A robot's air gripper picks up round sample cups by two fingers. Design the finger; both are alike.

- Jaw: its outer face is 24 mm from the gripper's centre when open and moves 7 mm inward. It is 16 mm wide and 26 mm long, with two M4 threads 9 and 20 mm from its root.
- Cup: 40 mm in diameter, lying across the finger, up to 2 kg. It enters between the open tips from the front and must be held clear of the jaws.
- Two rubber pads per finger, 15 × 16 × 2 mm, are bonded on and do the gripping.
- Force: 160 N per finger.
- Cement dust; fingers are knocked now and then and must be cheap to replace.
- Keep it light, since it counts against the robot's payload.
- 800 a year.

Light, cheap and quick to replace points to flat bar: 6061-T6, 16 mm wide like the jaw and 10 mm thick, milled and left bare. Two 4.5 mm holes match the jaw's threads.

The cup sits in a shallow vee, 70 mm from the jaw's root, so it clears the 26 mm jaw. The vee is 36 mm long and 5 mm deep. Deeper would centre more firmly but cut further into the bar. Its flanks give each pad a flat seat, and the 8 mm radius at the bottom ends before the pads begin. With 2 mm pads the fingers close on a 40 mm cup after 6.2 mm of the 7 mm stroke. Open, the fingers stand 48 mm apart and their pads about 45 mm, so the cup passes with 2.4 mm each side.

The weakest place is the outer screw hole: 160 N × 50 mm on 11.5 × 10 mm gives 42 MPa. The tip's outer corner is cut back at a slant.

CAD program (FreeCAD, mm):

```python
"""Finger, on the open jaw. The gripper's centre is at x = 0 and the jaw's root at z = 243; z runs toward the tip."""

import FreeCAD as App
import Part
from FreeCAD import Vector

X = Vector(1, 0, 0)
CLEARANCE = {3: 3.4, 4: 4.5, 5: 5.5, 6: 6.6, 8: 9, 10: 11, 12: 13.5, 16: 18.5}


def passing(at, d, thickness):
    """The clearance holes in a piece of that thickness which lies on the face."""
    return [Part.makeCylinder(CLEARANCE[d] / 2, thickness + 1, p - X * 0.5, X) for p in at]


PLATE_Z = 150
PLATE_THICK = 15
GRIPPER_Z, GRIPPER_SIZE = PLATE_Z + PLATE_THICK, (76, 44, 78)
JAW_Z = GRIPPER_Z + GRIPPER_SIZE[2]
JAW_X = 19
JAW_SIZE = (10, 16, 26)
FINGER_X, FINGER_THICK, FINGER_LENGTH = JAW_X + JAW_SIZE[0] / 2, 10, 92
VEE_Z = FINGER_LENGTH - 22
VEE_HALF = 18
VEE_DEPTH = 5
JAW_THREADS = [Vector(FINGER_X, y, JAW_Z + z) for y, z in [(0, 9), (0, 20)]]
FINGER_HOLES = passing(JAW_THREADS, 4, FINGER_THICK)


def finger_outline():
    """A finger with a vee for a 40 mm sample cup, which passes between the open tips."""
    points = [(0, 2), (FINGER_THICK, 2), (FINGER_THICK, FINGER_LENGTH - 8), (4, FINGER_LENGTH), (0, FINGER_LENGTH),
              (0, VEE_Z + VEE_HALF), (VEE_DEPTH, VEE_Z), (0, VEE_Z - VEE_HALF)]
    side = [Vector(FINGER_X + x, -JAW_SIZE[1] / 2, JAW_Z + z) for x, z in points]
    return Part.Face(Part.makePolygon(side + side[:1]))


finger = finger_outline().extrude(Vector(0, JAW_SIZE[1], 0))
vee_bottom = Vector(FINGER_X + VEE_DEPTH, 0, JAW_Z + VEE_Z)
finger = finger.makeFillet(8, [e for e in finger.Edges if e.CenterOfMass.distanceToPoint(vee_bottom) < 0.01])
finger = finger.cut(FINGER_HOLES)

result = finger
Part.show(result)
```
